Two upright bulkheads in a robot's welded steel base need tying together, once on each side of the battery. The tie also anchors a suspension damper.

Positions are y from the drive axle (rearward positive) and z from the ground.
- Bulkhead faces at y ±116, each sheet 2 mm thick, with slots 20.4 high centred at z 114 and 190.
- The deck's underside is at z 214.
- Damper top: M6 screw at y −100, z 194. The damper pulls or pushes with up to 400 N, 11 mm outboard of this part, toward its foot at y −48, z 85.
- The foot's 14 mm sleeve ends level with this part's outer face, and its screw head crosses the plane. Both rise to y −43, z 100.
- A 6 mm motor cable crosses near y −40, z 165, and a 2.5 mm brake lead near y 44, z 165. Both need slack. On the right-hand side a 3 mm sensor lead also crosses, at y 38, z 186.
- A 19 mm square cable mount sits at y −92, z 165.
- Quantity: 400 a year.

A flat plate does this: 2 mm S235, laser-cut, with no bends. Two 20 mm tabs at each end enter the bulkhead slots, so the plate places itself for welding. It stops at z 210, 4 below the deck.

The damper hole is 8.7 mm, for an M6 clinch nut. It lies only 16 mm from the front bulkhead, so the 400 N and its 4.8 N m of twist, at 12 mm from the sheet's mid-plane, soon reach a welded joint instead of bending the middle of the sheet.

A notch 28 wide runs up from the lower edge to z 110. With its 12 mm corners it clears the raised damper foot by about 2 mm. Two windows, 70 × 70 and 88 × 70, pass the motor cable and the brake lead with room to swing. The sensor lead goes through the rear window, 6.5 mm below its top edge. Between the front window and the plate's edge, 36 mm of sheet remains for the cable mount.

The model, in CadQuery:

```python
"""Cheek."""

import cadquery as cq

CLINCH = {3: (4.2, 6.3, 1.5), 4: (5.4, 7.9, 2), 6: (8.7, 11, 4)}  # shank, body, height
WELL_Y = 118
BULKHEAD_T = 2
BULKHEAD_FACE = WELL_Y - BULKHEAD_T
TAB = 20
CHEEK_Z = 92
CHEEK_TOP = 210
CHEEK_TABS = (114, 190)
DAMPER_FOOT = (0, -48, 85)
DAMPER_TOP = (0, -100, 194)


def window(size, r, centre):
    """Rounded window right through."""
    return (
        cq.Workplane("YZ")
        .center(*centre)
        .rect(*size)
        .extrude(BULKHEAD_T, both=True)
        .edges("|X")
        .fillet(r)
    )


def make_cheek():  # ties the bulkheads, and anchors the damper's top
    plate = (
        cq.Workplane("YZ")
        .center(0, (CHEEK_Z + CHEEK_TOP) / 2)
        .rect(2 * BULKHEAD_FACE, CHEEK_TOP - CHEEK_Z)
        .extrude(BULKHEAD_T / 2, both=True)
    )
    tabs = (
        cq.Workplane("YZ")
        .pushPoints([(0, z) for z in CHEEK_TABS])
        .rect(2 * WELL_Y, TAB)
        .extrude(BULKHEAD_T / 2, both=True)
    )
    damper_hole = (
        cq.Workplane("YZ")
        .center(*DAMPER_TOP[1:])
        .circle(CLINCH[6][0] / 2)
        .extrude(BULKHEAD_T, both=True)
    )
    return (
        plate.union(tabs)
        .cut(window((70, 70), 15, (-45, 159)))
        .cut(window((88, 70), 15, (54, 159)))
        .cut(window((28, 50), 12, DAMPER_FOOT[1:]))  # the damper's foot rises into this notch
        .cut(damper_hole)
    )


result = make_cheek()
```
